Spacer wanted for the spindle that spins a hot cooking pot. Two 6006 ball bearings sit on a 30 mm shaft of 303 stainless, and a nut clamps their inner rings against a shoulder. The part goes between those rings.

Take the end face of the lower inner ring as datum. The upper ring's face is 39 mm above it. The rings' bores have 0.8 mm chamfers, so their flat end faces reach from 31.6 mm to 38 mm diameter; beyond that are shields that must not be touched. A second spacer, also 39 mm long with a 48 mm bore, separates the outer rings and stands still while this one turns.

Allow 10 kN of clamping force. The spindle warms up with the pot and cools again every batch. It is greased and sealed. One per machine, 500 a year.

The length is given: 39 mm, the same as the outer spacer. Any difference between the two would load the balls sideways, so both ends are faced to length and parallel.

The bore is 30.2 mm. That slides over the shaft freely and leaves the bearings to do the centring. The outside is 36 mm, 1 mm inside the edge of the ring faces all round, so it cannot touch the shields. It clears the standing spacer by 6 mm.

The wall is then 2.9 mm. Between its own chamfers and those of the rings, each end bears on π/4 x (35² − 31.6²) = 178 mm². The 10 kN clamp makes 56 MPa there, which is low.

I choose 303 because the shaft is 303. Both grow alike with heat, so the sleeve itself does not alter the nut's clamp from batch to batch. The sleeve is turned and bored from tube and parted off. Half-millimetre chamfers on the outer edges keep burrs off the bearing faces.

The part in build123d (millimetres):

```python
"""Inner sleeve."""

import math
from functools import cache
from build123d import *

DECK = -187
SPIN_BEARING = (30, 55, 13)
UPPER_SEAT = -122
SLEEVE_L = UPPER_SEAT - DECK - 2 * SPIN_BEARING[2]


def corners(points, radii, closed, offset):
    """Lines and corner arcs along the points, moved to the left by offset."""
    points, path = [Vector(*p) for p in points], []
    for k, p in enumerate(points):
        a = (p - points[k - 1]).normalized() if closed or k else (points[1] - p).normalized()
        b = (points[(k + 1) % len(points)] - p).normalized() if closed or k < len(points) - 1 else a
        turn = math.atan2(a.cross(b).Z, a.dot(b))
        left = Vector(-a.Y - b.Y, a.X + b.X).normalized()
        p += left * offset / math.cos(turn / 2)
        r = radii[k] and radii[k] - math.copysign(1, turn) * offset
        reach = r * math.tan(abs(turn) / 2)
        path.append((p - a * reach, p + left * math.copysign(r / math.cos(turn / 2) - r, turn), p + b * reach))
    edges = []
    for k, (start, middle, end) in enumerate(path):
        if (closed or k) and (start - path[k - 1][2]).length > 1e-6:
            edges.append(Edge.make_line(path[k - 1][2], start))
        if (end - start).length > 1e-6:
            edges.append(Edge.make_three_point_arc(start, middle, end))
    return edges


def shape(points, radii=0, inset=0):
    """Sketch: a polygon with rounded corners, drawn in by inset."""
    radii = radii if isinstance(radii, (list, tuple)) else [radii] * len(points)
    anticlockwise = sum(p[0] * q[1] - p[1] * q[0] for p, q in zip(points, [*points[1:], points[0]])) > 0
    return Face(Wire(corners(points, radii, True, inset if anticlockwise else -inset)))


def turn(profile, radii=0, mode=Mode.ADD):
    """Feature: a profile of (radius, z) revolved about z."""
    revolve(Plane.XZ * shape(profile, radii), Axis.Z, mode=mode)


def tube_profile(bore, outside, length, edge=0.5):
    return [(bore / 2, 0), (outside / 2 - edge, 0), (outside / 2, edge), (outside / 2, length - edge), (outside / 2 - edge, length), (bore / 2, length)]


def turned(profile):
    with BuildPart() as piece:
        turn(profile)
    return piece.part


INNER_SLEEVE = tube_profile(SPIN_BEARING[0] + 0.2, 36, SLEEVE_L)


@cache
def make_inner_sleeve():
    return turned(INNER_SLEEVE)


result = make_inner_sleeve()
```
